Rack screws pull this nut against the back of a rail, through the nylon carrier that is moulded round it. Two go in each carrier, 2,000,000 a year.

Requirements, measured from the rail's rear face and the centre of its 9.5 mm square hole:

- Take a #10-32 UNF screw from the front, right through, with at least 4.8 mm of thread.
- End flush with the carrier's boss, 1.5 mm in front of the face. The boss is 8.9 mm square there.
- Behind the rail, the carrier is 14 mm wide and 6 mm deep, and ends 5.2 mm from the hole's centre along the rail. Leave 0.7 mm of nylon between the nut and the rail's rear face, and at the carrier's sides.
- Withstand 1,200 N of forward pull and 1.2 N m without turning in the nylon. If the nylon gives way, the nut must still not pass the hole.
- The mould holds it on a pin and seals on both ends. Two cores from the rear, about 4 to 6 mm to either side of the hole's centre across the rail, bear on the nut and set its angle.
- Indoor use, without rust.

Because the rail must stop the nut even without the nylon, some of it has to reach past the 9.5 mm hole. A round flange 12.6 mm across would run 6.3 mm along the rail, beyond the carrier's end at 5.2 mm. So the head is a lozenge: 12.6 mm across the rail, 7.1 mm along it. Its wings pass the hole by 1.55 mm a side, and its shape resists turning.

The head is 2.4 mm thick. At 1,200 N each wing root sees about 600 × 2.4 / 5.0 = 290 MPa, which relies on cold-worked steel and needs a proof test. I cold form it from C10C wire, then trim, pierce, tap, tumble and zinc plate it; turning would cut most of the bar to chips.

The barrel is 6.1 mm across and 6.0 mm long, with about 5.1 mm of full thread: the countersinks cut the crests away for about 0.45 mm at each end. It stands 2.2 mm out in front of the head and 1.4 mm behind. Small countersinks leave a flat ring at each end for the mould to seal on.

The model, in CadQuery:

```python
"""Nut. X runs across the rail, and Z forward from the nut's rear end: the rail's rear face is at Z = 4.5."""

import cadquery as cq

WALL = 0.7  # nylon between the head and the rail's rear face
BOSS_H = 1.5
THREAD_D = 4.83
MOUTH_D = 5.0
NUT_D, NUT_EDGE_R = 6.1, 0.2
NUT_L, HEAD_L, HEAD_W, TIP_W, HEAD_T, HEAD_R = 6.0, 12.6, 7.1, 3.2, 2.4, 0.6
HEAD_Z = NUT_L - BOSS_H - WALL - HEAD_T  # from the nut's rear end: only one wall of nylon lies between head and rail


def head_outline():
    """A lozenge, whose blunt wings reach out behind the rail on both sides of its hole."""
    points = [
        (0, -HEAD_W / 2),
        (HEAD_L / 2, -TIP_W / 2),
        (HEAD_L / 2, TIP_W / 2),
        (0, HEAD_W / 2),
        (-HEAD_L / 2, TIP_W / 2),
        (-HEAD_L / 2, -TIP_W / 2),
        (0, -HEAD_W / 2),
    ]
    return cq.Sketch().polygon(points).vertices().fillet(HEAD_R)


def nut_body():
    """The nut's outside: a round barrel, and a head that can neither turn in the nylon nor leave it."""
    head = cq.Workplane("XY", origin=(0, 0, HEAD_Z)).placeSketch(head_outline()).extrude(HEAD_T)
    body = cq.Workplane("XY").circle(NUT_D / 2).extrude(NUT_L).union(head)
    # The barrel's circles: both ends, and both sides of the head
    return body.edges(cq.selectors.RadiusNthSelector(-1)).fillet(NUT_EDGE_R)


# Thread #10-32 UNF-2B at its major diameter, countersunk at both ends
nut = (
    nut_body()
    .faces(">Z")
    .workplane(origin=(0, 0, NUT_L))
    .hole(THREAD_D)
    .faces("<Z or >Z")
    .edges(cq.selectors.RadiusNthSelector(0))
    .chamfer((MOUTH_D - THREAD_D) / 2)
)

result = nut
```
